In the frame of a bag palletizer, this rail ties two upright posts together and keeps them from swaying along the line. The posts are 140 mm square, with corners rounded to 7.5 mm, and stand 740 mm apart, and sheet panels close the bay flush with their outer faces; between the panels above and below there are 104 mm of height for the rail. When the travelling bridge runs into its end stops, each rail end takes about 1.3 kN m of bending in the vertical plane. The machine stands indoors in abrasive, partly corrosive dust, and 240 rails are needed a year.

The rail has to fill a gap of 740 mm between two posts and stay stiff in the vertical plane. I saw it from S235 box tube, 140 x 100 x 4 mm, and weld it in all round. The 140 mm side matches the posts, so the faces lie flush and the panels meet no step. The 100 mm height leaves 2 mm to the panel above and 2 mm to the one below. In bending the tube has a modulus of about 61,000 mm3, so 1.3 kN m gives 21 MPa, far below the 235 MPa at which S235 yields. The posts' faces are flat over their middle 125 mm, so the rail's top and bottom walls bear there on square sawn ends. Its two upright walls land on the posts' rounded corners, where a groove opens from 0.9 mm at the wall's inside to 7.5 mm at its outside. The weld fills that groove flush, so square ends are still enough.

The posts close both ends, and air trapped inside would blow through the last of the weld. One 6 mm hole in the middle of the underside lets it out, where falling dust does not enter.

CAD program (CadQuery, mm):

```python
"""Bay rail."""

import cadquery as cq

WIDTH = 3430
POST = 140
BEAM = 100
WALL = 4
CORNER = 1.5  # a tube's corner radius, in walls
BAY_R = 2410  # the lift bay, between the posts
SERVICE_L, SERVICE_R = BAY_R + POST, WIDTH - POST
SERVICE_W = SERVICE_R - SERVICE_L
VENT = 6  # lets the air out of a tube as it is welded shut

bore = (
    cq.Workplane("XY")
    .box(SERVICE_W, POST - 2 * WALL, BEAM - 2 * WALL)
    .edges("|X")
    .fillet((CORNER - 1) * WALL)
)
vent = cq.Workplane("XY", origin=(0, 0, -BEAM / 2)).circle(VENT / 2).extrude(WALL + 1)

result = (
    cq.Workplane("XY")
    .box(SERVICE_W, POST, BEAM)
    .edges("|X")
    .fillet(CORNER * WALL)
    .cut(bore)
    .cut(vent)
)
```
